Background: a worm turns a large bronze wheel in a vacuum stage. This part holds the worm and lets the fitter set the mesh.

Datum: the middle of the worm's axis; the wheel lies on the +y side.
- Worm: 18 mm over its thread, in two bearings 22 mm outside and 7 mm wide, whose outer faces are 112 mm apart. It goes in from one end.
- Wheel: centre 98.2 mm away, 183.4 mm outside diameter, 10 mm wide.
- Base plate: 24 mm below the axis, with M5 threads at x = −49, 0 and 49, y = −21.5.
- A motor mount and a cap close the ends, each with four M3 screws on a 22 mm square. The mount's spigot and a pusher under the cap, both 22 mm in diameter, reach 5 mm in.
- A plate turns 32 mm above the axis.
- Thrust along the worm: 330 N, 1.3 kN at stall.
- Required: one.

Both bearings must line up, so one straight 22 mm bore runs the full length and is cut from one end. The worm's 18 mm thread passes through it with its bearings fitted. The block is 122 mm long: 112 mm over the bearings and 5 mm at each end for the spigot and the pusher.

It is milled from solid 6061. An opening 84 mm wide, starting 5.5 mm from the axis, cuts into the bore so that the wheel can reach the worm. It clears the wheel by 1.5 mm, and leaves 19 mm of full ring round each bearing.

The foot lies on the side away from the wheel, where a key can reach. It is 11 mm thick. Its holes are 6.2 mm for M5 screws, so the block slides 0.6 mm each way to set the mesh. Friction under three tight screws then holds the thrust.

The model, in build123d:

```python
"""Swing worm carrier."""

from build123d import *

def square(x, y=None, centre=(0, 0)):
    """Four places, x and y to each side of the centre."""
    return [(centre[0] + a * x, centre[1] + b * (x if y is None else y)) for a, b in ((1, 1), (-1, 1), (-1, -1), (1, -1))]


def pair(x, y):
    return [(x, y), (-x, y)]


LEAD_IN = 0.5
B608 = (8, 22, 7)
B708 = B608
MODULE = 1
WORM_PITCH_D = 16
SWING_CARRIER = 61
SWING_NOTCH = 84
CARRIER_SEAT, CARRIER_SIDE, CARRIER_FOOT_W, CARRIER_FOOT_T, CARRIER_CLEAR = 24, 15, 28, 11, 1.5
CARRIER_SCREW_Y, CARRIER_SCREW_IN, MESH_HOLE = -21.5, 12, 6.2  # wide holes, to set the mesh
CARRIER_END_HOLES = square(11)
WING_FILLET = 8.5
UP, DOWN = (Align.CENTER, Align.CENTER, Align.MIN), (Align.CENTER, Align.CENTER, Align.MAX)
OVER = (180, 0, 0)
AXIS = [(0, 0)]


def level(z):
    return Plane.XY.offset(z)


def end(x):
    return Plane.YZ.offset(x)


def holes(plane, spots, d, depth):
    """Holes into the plane, or out of it if the depth is negative. Threads are plain, at their major diameter."""
    with Locations(plane), Locations(*spots):
        Cylinder(d / 2, abs(depth), align=DOWN if depth > 0 else UP, mode=Mode.SUBTRACT)


def seats(plane, spots, d, depth):
    """Fitting bores, with their lead-in."""
    holes(plane, spots, d, depth)
    with Locations(plane), Locations(*spots):
        Cone(d / 2 + LEAD_IN, d / 2, LEAD_IN, rotation=OVER if depth > 0 else (0, 0, 0), align=UP, mode=Mode.SUBTRACT)


def block(x, y, z, mode=Mode.ADD):
    """A box between two values of each coordinate."""
    with Locations([(sum(x) / 2, sum(y) / 2, sum(z) / 2)]):
        Box(abs(x[1] - x[0]), abs(y[1] - y[0]), abs(z[1] - z[0]), mode=mode)


def carrier_screws(half):
    return pair(half - CARRIER_SCREW_IN, CARRIER_SCREW_Y) + [(0, CARRIER_SCREW_Y)]


half = SWING_CARRIER
notch = SWING_NOTCH

with BuildPart() as carrier:
    block((-half, half), (-CARRIER_SIDE, CARRIER_SIDE), (-CARRIER_SEAT, CARRIER_SIDE))
    block((-half, half), (-CARRIER_FOOT_W, 0), (-CARRIER_SEAT, CARRIER_FOOT_T - CARRIER_SEAT))
    with BuildSketch(level(-CARRIER_SEAT)):  # room for the wheel
        with Locations((0, WORM_PITCH_D / 2 - MODULE - CARRIER_CLEAR)):
            RectangleRounded(notch, 2 * CARRIER_SIDE, WING_FILLET, align=(Align.CENTER, Align.MIN))
    extrude(amount=CARRIER_SIDE + CARRIER_SEAT, mode=Mode.SUBTRACT)
    for way in (1, -1):
        seats(end(way * half), AXIS, B708[1], way * half)
        holes(end(way * half), CARRIER_END_HOLES, 3, way * 8)
    holes(level(-CARRIER_SEAT), carrier_screws(half), MESH_HOLE, -CARRIER_FOOT_T)

result = carrier.part
```
